- Turns a clockwise propeller of a small quadcopter; 100,000 a year.
- Datum: the shaft's lower end, heights upward.
- Gear: moulded hub with a 2.91 mm bore, pressed on from 0 to 4.0 mm.
- Bearings: bore 3 mm, at 4.0 to 6.0 mm and 26.9 to 28.9 mm. The shaft, with its gear on, is pushed up through both by hand after they are fitted.
- Propeller: its hub covers 29.2 to 35.0 mm and ends level with the shaft. Its bore will be moulded to suit this shaft, round at the bottom, with a form that drives above.
- Anticlockwise propellers have a hexagonal hole, 2.64 mm across flats. They must not go on here.
- Retention: an M1.6 x 3 screw with a washer head, on the axis, from above. Owners undo it.
- Torque: 15 N·mm with the rotor blocked. Lift: 0.8 N.
- Dry outdoor use, some damp grass.

The shaft has to slip through its bearings, yet grip a gear below and drive a propeller above. It is 35 mm long and 2.99 mm in diameter, 0.01 mm under the bearings' bore, so it passes both by hand.

The top 4.5 mm is a square, 2.48 mm across flats, with corners left round by the bar. A hexagonal hole cannot take it: with two corners in line, the other two overlap by about 0.17 mm a side. The step below the square also gives the hub a shoulder to stand on.

An M1.6 thread runs 3.7 mm deep, enough for the whole 3 mm screw. It leaves 0.44 mm of steel behind each flat. Even there, 15 N·mm makes only about 5 N/mm² of shear.

Stainless steel 304 stays clean in damp grass. At this number the square is cold-headed, then the hole is drilled and tapped and the bearing diameter ground. Both ends have 0.3 mm chamfers.

The part in FreeCAD (millimetres):

```python
"""Rotor shaft B, upright. Its lower end, from which the brief counts heights, lies at z = 29.5."""

import math

import FreeCAD as App
import Part
from FreeCAD import Vector

BEARING = (3, 6, 2)
SHAFT_D, SHAFT_FOOT, SHAFT_TOP, SHAFT_CHAMFER = BEARING[0] - 0.01, 29.5, 64.5, 0.3  # it slips through the bearings
KEY_B = (4, 2.5, 45)
KEY_FOOT, KEY_PLAY = SHAFT_TOP - 4.5, 0.02
PROP_SCREW = 1.6
TAP_DRILL = 1.25
TAP_DEPTH = 3.7
TAP_DRILL_DEPTH = 4.6


def key_outline(key, play):
    """The hexagon or square that drives a propeller, with that play across its flats."""
    sides, flats, turn = key
    radius = (flats + play) / 2 / math.cos(math.pi / sides)
    angles = [math.radians(turn + i * 360 / sides) for i in range(sides)]
    points = [Vector(radius * math.cos(a), radius * math.sin(a), 0) for a in angles]
    return Part.Face(Part.makePolygon(points + points[:1]))


key = KEY_B

shaft = Part.makeCylinder(SHAFT_D / 2, SHAFT_TOP - SHAFT_FOOT, Vector(0, 0, SHAFT_FOOT))
shaft = shaft.makeChamfer(SHAFT_CHAMFER, [e for e in shaft.Edges if isinstance(e.Curve, Part.Circle)])

key_height = SHAFT_TOP - KEY_FOOT
key_bar = key_outline(key, -KEY_PLAY).translated(Vector(0, 0, KEY_FOOT)).extrude(Vector(0, 0, key_height))
shaft = shaft.cut(Part.makeCylinder(SHAFT_D, key_height, Vector(0, 0, KEY_FOOT)).cut(key_bar))

# M1.6
shaft = shaft.cut(Part.makeCylinder(PROP_SCREW / 2, TAP_DEPTH, Vector(0, 0, SHAFT_TOP - TAP_DEPTH)))
shaft = shaft.cut(Part.makeCylinder(TAP_DRILL / 2, TAP_DRILL_DEPTH, Vector(0, 0, SHAFT_TOP - TAP_DRILL_DEPTH)))

result = shaft.removeSplitter()
Part.show(result)
```
